In each pole of a circuit breaker, current leaves a moving contact through a flexible foil link. This part takes it from there through the resin wall to the customer's busbar. Depths run rearward from the pole's upright axis.

- Current: 1250 A continuously, 31.5 kA for 4 s.
- Busbar: lies on an upright plane at 93 mm, held by one M16 screw through a 17 mm hole.
- Foil link: its pad lies flat from below, 2 mm under this part's axis. Two M8 screws, 22 mm apart at 33 mm depth, enter by 15 mm.
- Moving parts above the pad reach back to 16 mm.
- Resin: cast round this part in an arm of 78 mm diameter, at least 11 mm thick. The pole's hollow ends at about 48 mm. No resin may get into the threads or onto the pad's seat.
- Tightening the busbar's screw must not turn or loosen it.
- 6,000 a year, for dry cabinets with still air.

It must carry current with little heat and stay fast in resin. I turn it from copper bar, mill the inner end and silver-plate it for the two bolted joints. At 55 mm diameter it leaves 11.5 mm of resin in the arm.

The inner end is a half-round tongue that starts at 23 mm, 7 mm clear of the moving parts. Its flat is the link's seat, and can lie on the mould's core while the resin is cast. The flat runs on to 52 mm, so resin sets beneath its rear end and keeps the terminal from turning. Two grooves, 2 mm deep, hold it against pull.

The tightest section is at the M8 holes, where about 980 mm² remain: 1250 / 980 = 1.3 A/mm². Those holes are threaded 17 mm deep for 15 mm of screw, and end inside the copper, so resin can't enter.

The M16 thread is 32 mm deep, twice its diameter, because copper is soft.

The model, in CadQuery:

```python
"""Lower terminal."""

import math
import cadquery as cq

TERMINAL_D = 55
TERMINAL_Y = 93
CAVITY_D = 96
TONGUE_Y, TONGUE_DROP, TONGUE_THREAD_L, FOIL_SCREWS = 23, 2, 17, [(-11, 33), (11, 33)]
BUSBAR_THREAD_L = 32
TONGUE_ROOT = CAVITY_D / 2 + 4
TERMINAL_GROOVES = (42, 58, 74)
LEAD_IN = 0.5
PITCHES = {3: 0.5, 4: 0.7, 5: 0.8, 6: 1, 8: 1.25, 10: 1.5, 12: 1.75, 16: 2, 20: 1.5, 42: 1.5}


def turned(points, on):
    """Revolves corners (radius, height) about the y axis of a workplane."""
    return on.polyline(points).close().revolve(360, (0, 0, 0), (0, 1, 0))


def blind_thread(d, mouth, end, on):
    """A tapped hole that is countersunk, and drilled two pitches deeper."""
    r, pitch, way = d / 2, PITCHES[d], math.copysign(1, end - mouth)
    core, floor = r - pitch / 2, end + 2 * way * pitch
    return turned(
        [
            (0, mouth),
            (r + LEAD_IN, mouth),
            (r, mouth + way * LEAD_IN),
            (r, end),
            (core, end),
            (core, floor),
            (0, floor + way * core * math.tan(math.radians(20))),
        ],
        on,
    )


def lower_terminal_blank():
    r = TERMINAL_D / 2
    grooves = [p for y in TERMINAL_GROOVES[1:] for p in ((r, y), (r - 2, y + 2), (r - 2, y + 5), (r, y + 7))]
    blank = turned(
        [(0, TONGUE_Y), (r, TONGUE_Y), *grooves, (r, TERMINAL_Y), (0, TERMINAL_Y)],
        cq.Workplane("XY"),
    )
    blank = blank.faces(">Y").edges().fillet(0.8)
    below_tongue = (
        cq.Workplane("XY")
        .box(TERMINAL_D, TONGUE_ROOT - TONGUE_Y, r - TONGUE_DROP, centered=(True, False, False))
        .translate((0, TONGUE_Y, -r))
    )
    return blank.cut(below_tongue)


part = lower_terminal_blank()
for x, y in FOIL_SCREWS:
    part = part.cut(
        blind_thread(8, -TONGUE_DROP, TONGUE_THREAD_L - TONGUE_DROP, cq.Workplane("XZ", origin=(x, y, 0)))
    )  # M8
part = part.cut(
    blind_thread(16, TERMINAL_Y, TERMINAL_Y - BUSBAR_THREAD_L, cq.Workplane("XY"))
)  # M16, for the busbar

result = part
```
